A robot carries 1000 kg shelves on a flat, painted aluminium disc. The outer part of the disc needs a covering that keeps the shelf from sliding and spares its painted steel beams. Twelve equal segments make up the ring, so the yearly number is 24,000.

From the disc's axis, the face runs out to 395 mm, and screw heads occupy it up to 228 mm. The covering may be at most 5 mm high, or the robot won't pass under its shelves. The beams may rest on as few as four segments, which puts about 2.5 kN on each. The robot brakes at 1 m/s². Oil and cleaning fluid drip from the goods now and then.

Sliding is easily prevented while the rubber is dry: braking at 1 m/s² asks for a friction of only 0.1, which dry rubber on painted steel exceeds by far. The oil decides the kind, so it is nitrile, NBR. That keeps the segments from swelling, but not from getting slippery: under a film of oil the friction can fall to 0.1 or less, and the shelf may slide. Oily segments must be wiped clean before they carry a shelf.

A flat segment needs no mould. A steel-rule die cuts it from 4 mm sheet, which stays below the 5 mm limit and is quick at 24,000 a year.

Each segment runs from 280 to 391 mm radius, so it stays clear of the screw heads and its edge lies 4 mm inside the disc's rim, where a passing beam is less likely to peel it. Its area is about 18,200 mm²; 2.5 kN gives 0.14 MPa if a beam covers all of it, and 0.55 MPa if it covers only a quarter. Either is a light load for solid rubber.

The sides are cut so that neighbours leave an even 12 mm gap. All corners have a 4 mm radius, since sharp ones lift first. The plain back can be bonded over its whole area.

CAD program (build123d, mm):

```python
"""Outer pad."""

import math
from build123d import *

PAD_T = 4
PAD_GAP = 12
OUTER_PAD = (280, 391, 12)


def polar(r, degrees, about=(0, 0)):
    return about[0] + r * math.cos(math.radians(degrees)), about[1] + r * math.sin(math.radians(degrees))


def pad_outline(inner, outer, count):
    """One segment, on the +x axis."""
    with BuildSketch() as outline:
        Circle(outer)
        Circle(inner, mode=Mode.SUBTRACT)
        apex = PAD_GAP / 2 / math.sin(math.pi / count)
        Polygon((apex, 0), polar(500, -180 / count, (apex, 0)), polar(500, 180 / count, (apex, 0)), align=None, mode=Mode.INTERSECT)
        fillet(outline.vertices(), 4)
    return outline.sketch


face = pad_outline(*OUTER_PAD)
plane = Plane.XY
length = PAD_T
taper = 0

with BuildPart() as body:
    extrude(plane * face, amount=length, dir=plane.z_dir, taper=taper)

result = body.part
```
